- Job: keeps a liquid tank off the floor of its drip tray, so that leaks can run to the drain.
- Tank: flat underside about 240 x 185 mm, full weight about 48 N, held down by two straps.
- Tray: vacuum-formed ABS, flat floor about 255 x 200 mm. It must not be pierced.
- Drain: a 32 mm pipe whose mouth stands 1 mm above the tray floor. From the tank's centre it lies 104 mm along the length and 45 mm across.
- Supports stand on the tank's centreline and 70 mm to each side of it, lengthwise.
- Height available under the tank: up to 3.9 mm. Any higher, and the tank's top meets the screw heads of the bearing housings above its front corners.
- Leaks are dilute hydrogen peroxide.
- Needed: 600 a year.

A plain strip is enough: the full tank weighs 48 N, and three strips of 220 x 14 mm carry it at 0.005 MPa. What matters is height and the way past the drain.

At 3 mm thick, the strip holds the tank 2 mm above the drain's mouth, so liquid can enter from all round. At 14 mm wide, the outer strip's edge passes the pipe with 2 mm to spare. The 220 mm length stays on the flat part of the tank's underside and stops short of the tray's ends, where liquid can pass from one channel to the next.

ABS is the tray's own material, so it can be solvent-bonded or glued without a screw through the floor. The strips are routed from sheet, with 3 mm corners that leave no sharp point against the tray or the tank. They must not be laser cut: ABS melts at the cut and gives off toxic fumes, hydrogen cyanide among them.

CAD program (FreeCAD, mm):

```python
"""Tank rail."""

import FreeCAD as App
import Part
from FreeCAD import Vector

TANK_RAIL = (220, 14, 3)


def oblong(x0, y0, x1, y1, z, r):
    """A block from z = 0 up to z, with its upright edges rounded."""
    block = Part.makeBox(x1 - x0, y1 - y0, z, Vector(x0, y0, 0))
    upright = [e for e in block.Edges if e.BoundBox.ZLength > z / 2]
    return block.makeFillet(r, upright)


long, wide, t = TANK_RAIL
rail = oblong(-long / 2, -wide / 2, long / 2, wide / 2, t, 3)

result = rail
Part.show(result)
```
